Each gripper has two of these fingers, 3,000 a year, sliding 5.2 mm on a rail. Measure from the back of the base and the jaw's middle. Crossed 2 mm rollers, seven to a row, run 5 mm either side at 1.8 mm height; a row shifts 2.6 mm along the finger, and a 0.8 mm plate closes each end. The driving knuckle sits 6.7 mm toward the gripper's centre, with a 3.815 mm stem and 6 mm flats to hold it square. Closed, the jaw's middle is 12.1 mm from the centre, where the opposite finger's half begins. The customer's jaw has a 9 mm slot and M3 screws 8 mm apart, the outer one 3 mm from the tip at 26.8 mm. The tip takes 70 N along the travel or 80 N across it. An optional dust boot needs a seat.

Seven rollers take 14 mm and shift 2.6 mm, so the base must exceed 16.6 mm; it is 18 mm long. It reaches 11 mm inward, which leaves 1.1 mm to the gripper's centre when closed, enough for the end plate.

The raceways need hardness, so the finger is milled from 420 stainless, hardened to 54 HRC and ground. The vees run through both ends for the wheel. Between their roots 7.2 mm of metal remains.

The jaw is 7 mm thick and 8.98 mm wide, the middle of the 0/-0.04 band for a 9 mm slot. A neck of 6 x 7.98 mm seats the boot and is the jaw's weakest section: 70 x 18/(7.98 x 6²/6) = 26 MPa.

The knuckle's 3.8 mm hole gives a 0.015 mm press fit. A keyway 6.04 mm wide and 0.7 mm deep in the back takes the flats and holds the knuckle square within 0.7 degrees.

The model, in CadQuery:

```python
"""Finger. The right finger; z = 0 is the back of its base, x = 0 the middle of its jaw."""

from math import radians, sqrt, tan
import cadquery as cq

TAP_DRILL = {1.6: 1.25, 2.5: 2.05, 3: 2.5, 4: 3.3, 5: 4.2}  # ISO metric coarse
EDGE, FINE_EDGE = 0.3, 0.2  # broken edges and lead-ins
ROLLER_D = 2
ROLLER_PRELOAD = 0.001  # on the diameter; the rollers of each finger are picked in steps of 0.001
RACE_Y, RACE_AT = 5, 52
RACE_ROOT, RACE_RELIEF_W, RACE_MOUTH = 1.4, 0.5, 2.6  # relief in each root, from the row's middle, and the lead-in
TIP_AT = 77
JAW_T, JAW_SEAT_W, JAW_PLAY, JAW_ROOT_R = 7, 9, 0.02, 0.5
JAW_W = JAW_SEAT_W - JAW_PLAY  # the middle of 9, 0/-0.04, which the slot of the user's jaw takes
BASE_AT, BASE_FACE_AT, BASE_IN, BASE_OUT = 50.2, 56, 11, 7
NECK_AT, NECK_W, NECK_DEPTH, NECK_R = 59, 2.7, 0.5, 0.6  # seat of the optional dust boot
JAW_M, JAW_HOLES_AT, JAW_MOUTH_OUT, JAW_MOUTH_IN = 3, (66, 74), 4, 3.2  # M3 x 0.5 for the user's jaws
KNUCKLE_IN, KNUCKLE_HOLE_D = 6.7, 3.8
KEYWAY_PLAY, KEYWAY_DEPTH = 0.04, 0.7  # takes the knuckle's flats and holds its pin square within 0.7 degrees
SCREW_Y = 2.5
SCREW_AT = 52.8
SCREW_M = 1.6
SCREW_MOUTH = 1.8
SCREW_THREAD = 2.35
SCREW_DEPTH = 2.9
KNUCKLE_FLATS = 6
RACE_CONTACT = (ROLLER_D - ROLLER_PRELOAD) / 2
BASE_T = BASE_FACE_AT - BASE_AT
FINGER_L = TIP_AT - BASE_AT
KEYWAY_W = KNUCKLE_FLATS + KEYWAY_PLAY
SIDES = (1, -1)
RIGHT = (1, 0, 0)
LEFT = (-1, 0, 0)
BACK = (0, 0, -1)


def turned(*profile):
    """A solid of revolution about Z through (radius, z) points."""
    return cq.Workplane("XZ").polyline(profile).close().revolve(360, (0, 0), (0, 1)).val()


def hole(d, depth, mouth, thread=None, point=118):
    """A drilled hole down from z = 0, with a 90 degree mouth and a thread (size, length) if given."""
    top = thread[0] if thread else d
    profile = [(0, 0), (mouth / 2, 0), (top / 2, (top - mouth) / 2)]
    if thread:
        profile += [(top / 2, -thread[1]), (d / 2, -thread[1])]
    return turned(*profile, (d / 2, -depth), (0, -depth - d / 2 / tan(radians(point / 2))))


def tapped(size, length, depth, mouth):
    return hole(TAP_DRILL[size], depth, mouth, (size, length))


def mouth(d):
    """A 90 degree countersink down from z = 0."""
    return turned((0, 0), (d / 2, 0), (0, -d / 2))


def on(normal, points, tool):
    """The tool at places on a face that looks along normal."""
    return cq.Workplane().newObject([tool.moved(cq.Plane(origin=p, normal=normal).location) for p in points])


def raceways():
    """The room of each row: two vees, mouth to mouth; their roots are relieved for the wheel and the rollers' edges."""
    rows = cq.Workplane("YZ").pushPoints([(j * RACE_Y, RACE_AT - BASE_AT) for j in SIDES])
    vees = rows.polygon(4, 2 * sqrt(2) * RACE_CONTACT).extrude(BASE_IN, both=True)
    reliefs = rows.rect(2 * RACE_ROOT, RACE_RELIEF_W).extrude(BASE_IN, both=True)
    return vees.union(reliefs)


neck_z = NECK_AT - BASE_AT
base = (
    cq.Workplane("XZ")
    .polyline([
        (-BASE_IN, 0), (BASE_OUT, 0), (BASE_OUT, BASE_T), (JAW_T / 2, BASE_T), (JAW_T / 2, neck_z),
        (-JAW_T / 2, neck_z), (-JAW_T / 2, BASE_T), (-BASE_IN, BASE_T),
    ])
    .close()
    .extrude(JAW_W / 2, both=True)
    .edges(cq.selectors.BoxSelector((-JAW_T / 2 - 0.1, -1, BASE_T - 0.1), (JAW_T / 2 + 0.1, 1, BASE_T + 0.1)))
    .fillet(JAW_ROOT_R)
)
neck = (
    cq.Workplane("XY", origin=(0, 0, neck_z))
    .box(JAW_T - 2 * NECK_DEPTH, JAW_W - 2 * NECK_DEPTH, NECK_W, centered=(True, True, False))
    .edges("|Z")
    .fillet(NECK_R)
)
jaw = (
    cq.Workplane("XY", origin=(0, 0, neck_z + NECK_W))
    .box(JAW_T, JAW_W, FINGER_L - neck_z - NECK_W, centered=(True, True, False))
    .edges("|Z")
    .chamfer(FINE_EDGE)
    .faces(">Z")
    .edges()
    .chamfer(EDGE)
)
finger = base.union(neck).union(jaw)

finger = finger.cut(raceways())
finger = finger.cut(on(RIGHT, [(BASE_OUT, j * RACE_Y, RACE_AT - BASE_AT) for j in SIDES], mouth(RACE_MOUTH)))

# keyway along X, with a lead-in
half = KEYWAY_W / 2
keyway = (
    cq.Workplane("YZ")
    .polyline([(-half - EDGE, 0), (-half, EDGE), (-half, KEYWAY_DEPTH), (half, KEYWAY_DEPTH), (half, EDGE), (half + EDGE, 0)])
    .close()
    .extrude(BASE_IN, both=True)
)
finger = finger.cut(keyway)

finger = finger.cut(on(RIGHT, [(JAW_T / 2, 0, at - BASE_AT) for at in JAW_HOLES_AT], hole(JAW_M, JAW_T, JAW_MOUTH_OUT)))
finger = finger.cut(on(LEFT, [(-JAW_T / 2, 0, at - BASE_AT) for at in JAW_HOLES_AT], mouth(JAW_MOUTH_IN)))
finger = finger.cut(on(BACK, [(-KNUCKLE_IN, 0, KEYWAY_DEPTH)], hole(KNUCKLE_HOLE_D, BASE_T, KNUCKLE_HOLE_D + 2 * EDGE)))
for normal, x in ((RIGHT, BASE_OUT), (LEFT, -BASE_IN)):
    places = [(x, j * SCREW_Y, SCREW_AT - BASE_AT) for j in SIDES]
    finger = finger.cut(on(normal, places, tapped(SCREW_M, SCREW_THREAD, SCREW_DEPTH, SCREW_MOUTH)))

result = finger
```
